Inside each soft fingertip of a robotic hand there must be something stiff. Datum: centre of the finger's metal end face, y to the back, z to the tip.

- The metal ends in a tongue, 6 mm in diameter with flats 4.4 mm apart across x, 7 mm high.
- Silicone is cast round the core. Its outside (half width, front, back) is 7.8, -8.1, 8.1 at z 0; 7.4, -5.6, 5.6 at z 18; 7.2, -10.5, 1.1 at z 31; and it closes at z 40. The pad should feel soft, and the silicone must not pull off.
- A fingernail has a peg 2 mm in diameter and 2 mm long. The peg enters at y -2.5, z 33.1, from the back and 25 degrees above the horizontal.
- 13 N may press on the pad at z 30.
- Quantity: 150 a year.

Silicone does not hold reliably to a smooth plug, so the core needs a shape that locks it. Two 2.4 mm holes run across it, at z 13 and 24; the silicone flows through them and ties itself together. With these holes, a curved body and small numbers, I print the core in resin.

The body is lofted through eight ellipses that follow the fingertip forward. It leaves about 3 mm of silicone over the pad, and less at the root, where stiffness matters more. With 13 N at z 30, the section through the lower hole sees 13 × 17 = 221 N mm, or under 5 MPa, which is little for a printed resin.

The socket copies the tongue with 0.1 mm of room on each side and 0.3 mm at its end, for adhesive; its flats stop the tip from turning. A 4.2 mm boss reaches out to the nail and leaves 1 mm of wall round a 2.2 mm peg hole.

CAD program (CadQuery, mm):

```python
"""Tip core."""

from math import cos, radians, sin
import cadquery as cq

DIGIT_W = 14
TONGUE_D, TONGUE_W, TONGUE_H = 6, 4.4, 7
CORE = [(0, 5.6, -6.2, 6.7), (6, 5.1, -4.9, 5.1), (12, 4.7, -3.8, 3.8), (18, 4.5, -3.3, 3.3), (23.7, 4.4, -4.4, 2.3), (29, 4.2, -6.7, -1.3), (33.5, 3.3, -8.1, -3.7),
        (36.2, 1.8, -7.8, -5.4)]
CORE_KEY_D, CORE_KEYS = 2.4, [(0, 13), (-1.1, 24)]  # y and z of two holes that the rubber runs through
NAIL_SEAT = cq.Plane(origin=(0, -3.1, 34.5), xDir=(-1, 0, 0), normal=(0, cos(radians(25)), sin(radians(25))))
NAIL_PEG_D = 2
NAIL_PEG_L = 2
NAIL_PEG_AT = -1.5


def lofted(rows):
    wires = [
        cq.Wire.makeEllipse(
            half,
            (back - front) / 2,
            cq.Vector(0, (front + back) / 2, z),
            cq.Vector(0, 0, 1),
            cq.Vector(1, 0, 0),
        )
        for z, half, front, back in rows
    ]
    return cq.Workplane(obj=cq.Solid.makeLoft(wires))


def tip_bone():
    """The core's outside: a bone with a boss that reaches the nail's seat."""
    boss = cq.Workplane(NAIL_SEAT).center(0, NAIL_PEG_AT).circle(NAIL_PEG_D / 2 + 1.1).extrude(-3)
    keys = cq.Workplane("YZ").pushPoints(CORE_KEYS).circle(CORE_KEY_D / 2).extrude(DIGIT_W / 2, both=True)
    return lofted(CORE).union(boss).cut(keys)


tongue = (
    cq.Workplane("XY")
    .circle(TONGUE_D / 2 + 0.1)
    .extrude(TONGUE_H + 0.3)
    .intersect(cq.Workplane("XY").rect(TONGUE_W + 0.2, 2 * TONGUE_D).extrude(TONGUE_H + 0.3))
)
nail_peg = cq.Workplane(NAIL_SEAT).center(0, NAIL_PEG_AT).circle(NAIL_PEG_D / 2 + 0.1).extrude(-NAIL_PEG_L - 0.2)

result = tip_bone().cut(tongue).cut(nail_peg)
```
